The pinion on a servo motor's shaft starts the gear train. The shaft is 1.5 mm across, with a knurl of 1.55 mm from 1.1 to 3.7 mm above the motor's front face. At stall it gives 7.5 mN m, and it runs at 18,900 rpm with frequent reversals. A bronze wheel with 48 teeth of module 0.3, 20° and -0.3 shift turns 9.0 mm away, between 1.8 and 2.8 mm above that face; the reduction is 4:1. The motor is raised into place with its pinion already on, through a 5 mm hole. A fixed roof lies 4.0 mm above the motor's face. Plan for 12,000 a year.

Four to one against 48 teeth gives 12, few enough to be undercut unless they are shifted by (17 - 12) / 17 = 0.29. The +0.3 used here is just enough, and it matches the wheel.

The tips then measure 4.38 mm, which passes the 5 mm hole with 0.31 mm all round. The root leaves a wall of 0.76 mm over the bore, thin enough to call for steel. Heat-treated 42CrMo4 bar is turned, reamed and hobbed, with no hardening afterwards to move the small bore.

- The bore is 1.5 mm, so the knurl bites 0.05 mm tight. A 0.15 mm chamfer at the lower end helps it start over the knurl.
- The length of 2.6 mm uses the whole knurl and ends 0.3 mm under the roof.
- The upper tooth tips have a 0.3 mm lead-in, because the motor rises into a wheel that is already there.

The part in OpenSCAD (millimetres):

```openscad
// Motor pinion; z = 0 is its lower end, 1.1 above the motor's front face.

$fn = 96;
eps = 0.01;

lead_in = 0.3;
gear_module = 0.3;
teeth = 12;
shift = 0.3;
pressure_angle = 20;
backlash = 0.01;  // off each gear's teeth: 0.02 a mesh
pinion_0_l = 2.6;
edge = 0.15;
motor_shaft_d = 1.5;
motor_pinion_bore = motor_shaft_d;  // only the knurl bites

flank_steps = 12;
tip_steps = 4;
root_steps = 16;

pitch_r = gear_module * teeth / 2;
base_r = pitch_r * cos(pressure_angle);
tip_r = gear_module * (teeth + 2 + 2 * shift) / 2;
root_r = pitch_r - gear_module * (1.25 - shift);
start_r = max(base_r, root_r + 0.25 * gear_module);
thick = gear_module * (PI / 2 + 2 * shift * tan(pressure_angle)) - backlash;
step = 360 / teeth;

function polar(r, angle) = [r * cos(angle), r * sin(angle)];

function turn(p, angle) = [
    p[0] * cos(angle) - p[1] * sin(angle),
    p[0] * sin(angle) + p[1] * cos(angle)
];

// Half the angle that a tooth spans at radius r.
function half(r) =
    let (roll = acos(min(base_r / r, 1)))
    (thick / (2 * pitch_r) + tan(pressure_angle) - tan(roll)) * 180 / PI
        - pressure_angle + roll;

// The round bottom of a gap centred on +x, without its end points.
function root_arc() =
    let (
        gap = step / 2 - half(start_r),
        h = start_r * sin(gap),
        sag = start_r * cos(gap) - root_r,
        r = (h * h + sag * sag) / (2 * sag),
        a = atan2(h, r - sag)
    )
    [for (i = [1 : root_steps - 1])
        let (t = a * (2 * i / root_steps - 1))
        [root_r + r - r * cos(t), r * sin(t)]];

function flank_r(i) = start_r + (tip_r - start_r) * i / flank_steps;

// One tooth on +x and the gap after it.
function tooth() = concat(
    [for (i = [0 : flank_steps]) polar(flank_r(i), -half(flank_r(i)))],
    [for (i = [1 : tip_steps - 1]) polar(tip_r, half(tip_r) * (2 * i / tip_steps - 1))],
    [for (i = [flank_steps : -1 : 0]) polar(flank_r(i), half(flank_r(i)))],
    [for (p = root_arc()) turn(p, step / 2)]
);

// The outline of a spur gear, with a tooth on +x.
module involute_gear() {
    outline = tooth();
    polygon([for (k = [0 : teeth - 1]) for (p = outline) turn(p, k * step)]);
}

// A toothed body from z = 0 up, with its tips chamfered at the upper end.
module toothed_body(face, high) {
    intersection() {
        linear_extrude(height = face) involute_gear();
        rotate_extrude()
            polygon([
                [0, -eps],
                [tip_r + edge, -eps],
                [tip_r + edge, face - high - edge],
                [tip_r - high - eps, face + eps],
                [0, face + eps]
            ]);
    }
}

// A bore from z = 0, with the chamfer of its lower end.
module bore_with_lead_in(d, bore_l, low) {
    r = d / 2;
    rotate_extrude()
        polygon([
            [0, -eps],
            [r + low + eps, -eps],
            [r, low],
            [r, bore_l + eps],
            [0, bore_l + eps]
        ]);
}

difference() {
    toothed_body(pinion_0_l, high = lead_in);
    bore_with_lead_in(motor_pinion_bore, pinion_0_l, low = edge);
}
```
